Four of these lift a 200 mm wafer, 53 g, off its heated carrier so that a robot's blade can pass beneath. At 150 chambers a year that makes 600.

Each stands on a hoop round the chamber's axis. Heights count from its seat there, a slot 8.2 mm wide and 1 deep, open at both ends, across a rim from radius 108 to 120, with an M3 thread at 114.

The wafer must be touched at radius 85, through an 8 mm hole in the carrier. That hole's centre wanders from radius 84.5 cold to 85.5 hot. Besides, carrier and hoop can stand up to 0.5 off each other, in any direction. With everything down, the carrier's underside is at 33, the wafer's underside at 39.3 and the carrier's rim at 40. The hoop then rises by 14, and the wafer must come at least 10 above that rim. When down, the finger must not touch the wafer.

Expect 500 °C and fluorine plasma. All four tips must stand level.

To raise the wafer 10 mm over the rim, the tip must be at 40 + 10 - 14 = 36 or more; to stay off the wafer when down, under 39.3. I take 38, which gives 12 mm of lift and 1.3 mm of clearance below.

The pin is 4 mm across, so in its true place it keeps at least 1.4 mm all round in its hole, cold or hot. The play in slot and screw hole lets it stand 0.6 mm off sideways and 0.2 mm along the foot; with carrier and hoop 0.5 mm off each other as well, some 0.5 mm is left. It widens to 6 mm at the root, where it meets the foot. That cone ends at 10, well under the carrier even when the hoop is up. The tip's edge is rounded by 0.8 mm to spare the wafer.

The seat lies 29 mm further out than the pin, so the foot is a bar 38 x 8 x 4 mm, which the slot keeps straight. Alumina stands the heat and fluorine and puts no metal on the wafer. The finger is machined before firing, and only the foot's underside is ground, which sets the tips level.

CAD program (FreeCAD, mm):

```python
"""Wafer finger."""

import FreeCAD as App
import Part
from FreeCAD import Vector

CLEAR = {3: 3.4, 4: 4.5, 5: 5.5, 6: 6.6}
HOOP_OUT = 120
FINGER_R = 85
FINGER_SCREW_R = 114
FINGER_H = 38
FINGER_W, FINGER_D, FINGER_ROOT = 8, 4, (6, 10)  # the root: across, high
FINGER_FOOT_T = 4

half, r, (root, root_h) = FINGER_W / 2, FINGER_D / 2, FINGER_ROOT

foot = Part.makeBox(HOOP_OUT - 1 - FINGER_R + half, FINGER_W, FINGER_FOOT_T, Vector(-half, -half, 0))
corners = [e for e in foot.Edges if abs(e.CenterOfMass.z - FINGER_FOOT_T / 2) < 1e-6]
foot = foot.makeFillet(2, corners)

cone = Part.makeCone(root / 2, r, root_h - FINGER_FOOT_T, Vector(0, 0, FINGER_FOOT_T))
pin = Part.makeCylinder(r, FINGER_H - root_h, Vector(0, 0, root_h))
tip = [e for e in pin.Edges if abs(e.CenterOfMass.z - FINGER_H) < 1e-6]
pin = pin.makeFillet(0.8, tip)

hole = Part.makeCylinder(CLEAR[3] / 2, FINGER_FOOT_T + 2, Vector(FINGER_SCREW_R - FINGER_R, 0, -1))

finger = foot.multiFuse([cone, pin]).cut(hole).removeSplitter()

result = finger
Part.show(result)
```
